- Three of these hold a pump's shelf above the engine bed of a spraying robot.
- Datum: the bed's top. The shelf's underside is 373 mm above it. Both are 4 mm mild steel.
- Load: pump, pulley and shelf weigh 11 kg. Allow 3 g sideways, shared by the three, and 250 N of belt pull straight down.
- Belt tensioner: a plate lies against the rear faces of two of the posts. An M6 jack screw runs across the machine through one post and ends in the other, 243 mm above the bed and 8 mm in front of that plate. It must turn freely.
- The frame is painted as a whole, outdoors-grade.
- 90 a year. One part number for all three positions is wanted.

Short columns between two plates are sawn tube: here 25 x 25 x 2 mm in S235, cut square to 373 mm and welded at both ends.

Sideways, 11 kg at 3 g is about 320 N. With both ends fixed, each post sees 320 / 3 x 373 / 2 = 20 Nm. With its rounded corners the tube's modulus is about 1,190 mm³, so that is 17 MPa. The belt's pull adds little.

The jack screw decides the only machining. It lies 8 mm from the rear face, which is 4.5 mm behind the tube's centre. A 6.6 mm hole there goes through both side walls and still clears the inside of the rear wall by 2.7 mm. At 243 mm it is 57 mm above the middle of the post, where the bending moment is under a third of that at the ends.

All three posts get the hole. In the one that no screw crosses, it still lets hot air out while the ends are welded shut.

The part in CadQuery (millimetres):

```python
"""Shelf post."""

import cadquery as cq

CLEAR = {3: 3.4, 4: 4.5, 5: 5.5, 6: 6.6, 8: 9, 10: 11}  # clearance holes; a tapped hole has its thread's size
TUBE_WALL = 2
SHELF_TUBE = 25
BED_Z = 695
SHELF_Z = 1072
SHELF_T = 4
PUMP_IDLER = (-57, 924)
SLIDE_T = 16
JACK_Z = 14


def square_tube(across, length):
    inside = across - 2 * TUBE_WALL
    bore = cq.Workplane("XY").rect(inside, inside).extrude(length).edges("|Z").fillet(TUBE_WALL)
    return cq.Workplane("XY").rect(across, across).extrude(length).edges("|Z").fillet(2 * TUBE_WALL).cut(bore)


POST_JACK = (0, (SHELF_TUBE - SLIDE_T) / 2, PUMP_IDLER[1] + JACK_Z - BED_Z)


def make_shelf_post():
    tube = square_tube(SHELF_TUBE, SHELF_Z - SHELF_T - BED_Z)
    hole = cq.Workplane("YZ", origin=POST_JACK).circle(CLEAR[6] / 2).extrude(SHELF_TUBE, both=True)
    return tube.cut(hole)


result = make_shelf_post()
```
